- Holds the gearbox of a robot carriage's rack drive, shaft down, and lets the fitter set the tooth mesh.
- Datum: pinion axis; y points to the rack, whose pitch line lies at y=31.8 and whose top runs 5 mm under the plate.
- Below: a 25 mm spacer, open for the pinion between x=±45 from y=-102 on, lies flat against the plate, on a deck with M10 threads at x=±77, y=-100 and y=-14. The mesh needs at least ±1 mm of shift.
- Above: gearbox with 110 mm pilot, 4 mm high, and four M8 threads, 16 deep, on a 130 circle at 45°. Its flange on the plate is 115 square; from 85 mm up its body is 130 square.
- A lubricating pinion hangs from an M8 axle at y=-63.7. Its grease arrives from above by an M6 fitting.
- Pinion force: 6,000 N peak along the rack, 2,200 N away from it.
- Dust and spatter. 200 a year.

The plate has to hold 6.4 kN without creeping, yet slide when the mesh is set. It is laser-cut from 20 mm S235, 180 x 194 mm, then bored to 110 mm for the gearbox's pilot.

The four deck holes are 13 mm for M10, which gives 1.5 mm of shift each way. After that friction holds: at about 27 kN of preload and a coefficient of 0.15, each screw resists 4 kN, and the worst loaded one sees about 2.9 kN, offset of the pinion included. Each screw needs a 20 mm washer, as at full shift its 16 mm head only just reaches the hole's rim on one side. At x=±77 the heads stand 4 mm clear of the gearbox at its widest, and the washers 2 mm.

The gearbox screws come from below. Their heads sink into 9 mm counterbores, as two of them reach over the spacer and two over the rack, and 11 mm of plate stays under them.

At y=-63.7 a tapped M6 hole from above and an M8 one from below meet inside the plate, so the grease runs straight into the hollow axle. The gearbox's flange ends 6.2 mm from their axis, which leaves room for a fitting 9 mm across flats.

The part in build123d (millimetres):

```python
"""Drive plate."""

import math
from collections import namedtuple
from build123d import *

def ring(circle, count, start=0, about=(0, 0)):
    """Evenly spaced spots on a bolt circle."""
    return [polar(circle / 2, start + 360 * k / count, about) for k in range(count)]


def polar(radius, angle, about=(0, 0)):
    return about[0] + radius * math.cos(math.radians(angle)), about[1] + radius * math.sin(math.radians(angle))


def grid(us, vs):
    return [(u, v) for u in us for v in vs]


def both(size, about=0):
    return about - size, about + size


CENTRE = [(0, 0)]
PITCH = {3: 0.5, 4: 0.7, 5: 0.8, 6: 1, 8: 1.25, 10: 1.5, 12: 1.75, 16: 2, 20: 2.5}
CLEAR = {3: 3.4, 4: 4.5, 5: 5.5, 6: 6.6, 8: 9, 10: 11, 12: 13.5, 16: 18}
LEAD_IN = 0.5
RACK_PITCH = 10
RACK_MODULE = RACK_PITCH / math.pi
PINION_TEETH = 20
DRIVE_HALF = 90
DRIVE_BACK = -120
DRIVE_T = 20
DRIVE_SPOTS = grid(both(77), (-100, -14))
FELT_Y = -RACK_MODULE * PINION_TEETH
GEARBOX_PILOT = 110
GEARBOX_CIRCLE = 130
Cut = namedtuple("Cut", "kind side at d depth spots pitch", defaults=[0])


def on(side, at, spots=CENTRE):
    """A place for each spot on a face, with z pointing out of it."""
    axis, way = "XYZ".index(side[1]), int(side[0] + "1")
    out = tuple(way * (k == axis) for k in range(3))
    return [Plane((*spot[:axis], at, *spot[axis:]), x_dir=(0, 1, 0) if axis == 0 else (1, 0, 0), z_dir=out).location for spot in spots]


def seat(side, at, d, depth, spots=CENTRE):
    """An H7 bore with a lead-in."""
    return Cut("seat", side, at, d, depth, spots)


def counterbored(side, at, d, depth, spots=CENTRE):
    return Cut("counterbore", side, at, d, depth, spots)


def drilled(side, at, d, depth, spots=CENTRE):
    return Cut("drill", side, at, d, depth, spots)


def tapped(side, at, m, depth, spots=CENTRE, through=False, fine=0):
    pitch = fine or PITCH[m]
    return Cut("tap", side, at, m, depth + 2.5 * pitch * through, spots, pitch)


def pilot(cut):
    """Diameter and depth of the drill that goes first."""
    if cut.kind == "tap":
        return round(cut.d - cut.pitch + 0.01, 1), cut.depth + 2 * cut.pitch
    return (round(cut.d - 0.2, 1), cut.depth + 0.5) if cut.kind == "ream" else (cut.d, cut.depth)


def turned(profile):
    """The solid of a profile of (radius, z) about z."""
    return Solid.revolve(Face(Wire.make_polygon([(r, 0, z) for r, z in profile])), 360, Axis.Z)


def swept_by(cut):
    """The room that a feature takes out of its piece, at one spot."""
    if isinstance(cut.d, tuple):
        return Solid.make_box(*cut.d, cut.depth, Plane((-cut.d[0] / 2, -cut.d[1] / 2, 0)))
    r, (drill, deep) = cut.d / 2, pilot(cut)
    point = [(drill / 2, -deep), (0, -deep - 0.3 * drill)]
    shapes = {"face": [(r, 0), (r, cut.depth), (0, cut.depth)], "drill": [(r, 0), *point],
              "seat": [(r + LEAD_IN, 0), (r, -LEAD_IN), (r, -cut.depth), (0, -cut.depth)],
              "tap": [(r, 0), (r, -cut.depth), (drill / 2, -cut.depth), *point]}
    shapes["ream"] = shapes["tap"]
    return turned([(0, 0), *shapes.get(cut.kind, [(r, 0), (r, -cut.depth), (0, -cut.depth)])])


def machine(cuts):
    """Takes the features out of the part that is being built."""
    for cut in cuts:
        tool = swept_by(cut)
        add([place * tool for place in on(cut.side, cut.at, cut.spots)], mode=Mode.SUBTRACT, clean=False)


def oblong(w, h, r):
    with BuildSketch() as outline:
        RectangleRounded(w, h, r)
    return outline.sketch


def flat(outline, *holes):
    """An outline less its holes, each (diameter or outline, spots)."""
    with BuildSketch() as sketch:
        add(outline)
        for hole, spots in holes:
            with Locations(spots):
                Circle(hole / 2, mode=Mode.SUBTRACT) if isinstance(hole, (int, float)) else add(hole, mode=Mode.SUBTRACT)
    return sketch.sketch


GEARBOX_SPOTS = ring(GEARBOX_CIRCLE, 4, 45)
DRIVE_PLATE_CUTS = [seat("+Z", DRIVE_T, GEARBOX_PILOT, DRIVE_T + 1), drilled("+Z", DRIVE_T, 13, DRIVE_T + 1, DRIVE_SPOTS),
                    counterbored("-Z", 0, 15, 9, GEARBOX_SPOTS), drilled("-Z", 9, CLEAR[8], DRIVE_T - 8, GEARBOX_SPOTS),
                    tapped("+Z", DRIVE_T, 6, 8, [(0, FELT_Y)]), tapped("-Z", 0, 8, 10, [(0, FELT_Y)])]  # the grease passes from an elbow above into the felt pinion's axle


def drive_plate_flat():
    return flat(Pos(0, (DRIVE_BACK + 74) / 2) * oblong(2 * DRIVE_HALF, 74 - DRIVE_BACK, 10), (GEARBOX_PILOT - 4, CENTRE))


outline = drive_plate_flat()
thickness = DRIVE_T
cuts = DRIVE_PLATE_CUTS

with BuildPart() as piece:
    extrude(outline, thickness, dir=(0, 0, 1))
    machine(cuts)

result = piece.part
```
